The camera of a racing quadcopter is gripped between two side supports, and the friction under its screws holds the tilt that the pilot sets by hand. This is the support on the right.

Datum: centre of the right front post's top face, x to the tail, y outwards, z up. The post is 3.5 mm across with an M2 thread. The deck is screwed down onto it and clamps the support in between; a shim at the rear post makes up for its thickness.

The camera's side face lies in the plane y = -3 mm. Its M2 thread, 3.1 mm deep, is at x = 4.3, z = -7.4, and takes a screw 3 mm long under the head. The camera weighs 2.4 g.

The support must give sideways a little, so that the screw can draw it against the camera, and spring back after a crash. Dry weather, dust. Quantity: 200 a year.

A thin strip of spring-like metal does both jobs, so I bend the bracket from 0.5 mm stainless steel 420, which can be hardened after bending. Laser cutting and one bend need no special tool.

A flat flange lies on the post, with an eye of 2.1 mm radius round a 2.2 mm hole. It runs back to x = 6.9 mm and turns down, with an inside radius of 0.8 mm, into a tab that lies flat against the camera.

The tab is 5.2 mm wide and ends in a half circle round the pivot hole, with 1.5 mm of metal about it. That ring is the friction face. Through 0.5 mm of steel the 3 mm screw enters the camera by 2.5 mm and stops 0.6 mm short of the thread's end, so it clamps the tab before it bottoms.

The part in build123d (millimetres):

```python
"""Right bracket. Origin on the standoff's top. The flange lies under the top plate, and the tab hangs beside the camera."""

from build123d import *

M2_CLEAR = 2.2
PLATE_Z = 9.5
PLATE_T = 2.5
DECK = PLATE_Z + PLATE_T
FRONT_X = -29.5
FRONT_Y = 10
POST_L = 22
BRACKET_T, BRACKET_R, BRACKET_W, BRACKET_EYE = 0.5, 0.8, 5.2, 2.1
CAMERA_X = -25.2
CAMERA_Z = 26.6
CAMERA_W = 14


def rounded(corners):
    """A face through (x, y, corner radius)."""
    with BuildLine(mode=Mode.PRIVATE) as line:
        FilletPolyline([c[:2] for c in corners], radius=[c[2] for c in corners], close=True)
    face = Face(line.wire())
    return face if face.normal_at().Z > 0 else -face


x, z, inner = CAMERA_X - FRONT_X, CAMERA_Z - DECK - POST_L, CAMERA_W / 2 - FRONT_Y
knee = inner + BRACKET_T + BRACKET_R
with BuildPart() as bracket:
    with BuildSketch():
        add(rounded([(0, knee, 0), (x + BRACKET_W / 2, knee, 0), (x + BRACKET_W / 2, BRACKET_EYE, 1), (0, BRACKET_EYE, 0)]))
        Circle(BRACKET_EYE)
        Circle(M2_CLEAR / 2, mode=Mode.SUBTRACT)
    extrude(amount=BRACKET_T)
    with BuildSketch(Plane.YZ.offset(x)):
        with Locations((knee, -BRACKET_R)):
            Circle(BRACKET_R + BRACKET_T)
            Circle(BRACKET_R, mode=Mode.SUBTRACT)
            Rectangle(BRACKET_W, BRACKET_W, align=(Align.MAX, Align.MIN), mode=Mode.INTERSECT)
    extrude(amount=BRACKET_W / 2, both=True)
    with BuildSketch(Plane.XZ.offset(-inner)):
        with Locations((x, z)):
            Rectangle(BRACKET_W, -z - BRACKET_R, align=(Align.CENTER, Align.MIN))
            Circle(BRACKET_W / 2)
            Circle(M2_CLEAR / 2, mode=Mode.SUBTRACT)
    extrude(amount=-BRACKET_T)

result = bracket.part
```
